- Guide for the two finger carriages of a robot gripper. Two rails per hand, parallel, centres 28 mm apart; 100 a year.
- Datum: the rail's middle; y along it.
- Carriages: each runs on a plastic tongue 2.7 thick that enters the rail's inner side by 2.3 mm. The tongues travel between y = 0 and ±75.
- Supports: end blocks from y = ±67 to ±78, with one M3 screw each at y = ±72.5, square to the tongues, and a nut on the far face.
- Room across: 10 mm each way.
- Load: when gripping, each carriage twists a rail with up to 2.1 Nm, in the plane of the screws.
- Indoors, handled daily, no lubrication.

A 10 × 10 slotted aluminium profile already has the guide in it: a 3 mm slot down each side, 2.8 deep. The 2.7 mm tongue gets 0.3 mm of play there. So the part is only sawn to length and cross-drilled.

The length is 156 mm, flush with the end blocks. The 3.2 mm holes stand 5.5 mm from each end.

The tongues travel past the screws, to y = 75. That works because they enter only 2.3 mm, which leaves their tips 2.7 from the rail's centre, while the hole's edge is at 1.6.

The slots take away over a third of the stiffness of a solid bar and leave a section modulus near 103 mm³. So 2,100 Nmm gives about 20 MPa, far below what 6063-T6 bears. With all four sides slotted, the rail can't be fitted the wrong way round.

The model, in build123d:

```python
"""Rail. Its length, y in the brief, lies along x here; the screws run along z. The origin is the rail's middle."""

from build123d import *

SIDES = (1, -1)
CUT = Mode.SUBTRACT
RAIL = 10
RAIL_LENGTH = 156
RAIL_SCREW_Y = 72.5
RAIL_SLOT = [(1.5, -1), (1.5, 1.1), (2.5, 1.1), (2.5, 1.6), (1.4, 2.8)]


def outline(points, radius=0):
    """A polygon in XY, with rounded corners if a radius is given."""
    area = sum(a[0] * b[1] - b[0] * a[1] for a, b in zip(points, [*points[1:], points[0]]))
    with BuildSketch() as sketch:
        Polygon(*(points if area > 0 else points[::-1]), align=None)
        if radius:
            fillet(sketch.vertices(), radius)
    return sketch.sketch


def about_y(half):
    return [*half, *[(-x, y) for x, y in reversed(half)]]


def slot_outline(slot, face):
    """A T-slot in a face that lies that far up the y axis."""
    return outline(about_y([(half, face - depth) for half, depth in slot]))


def rail_section():
    with BuildSketch() as sketch:
        RectangleRounded(RAIL, RAIL, 0.8)
        for angle in range(0, 360, 90):
            add(Rot(0, 0, angle) * slot_outline(RAIL_SLOT, RAIL / 2), mode=CUT)
    return sketch.sketch


RAIL_HOLE = 3.2

with BuildPart() as rail:
    extrude(Plane.YZ * rail_section(), RAIL_LENGTH / 2, both=True)
    with Locations(*[(s * RAIL_SCREW_Y, 0) for s in SIDES]):
        Hole(RAIL_HOLE / 2)

result = rail.part
```
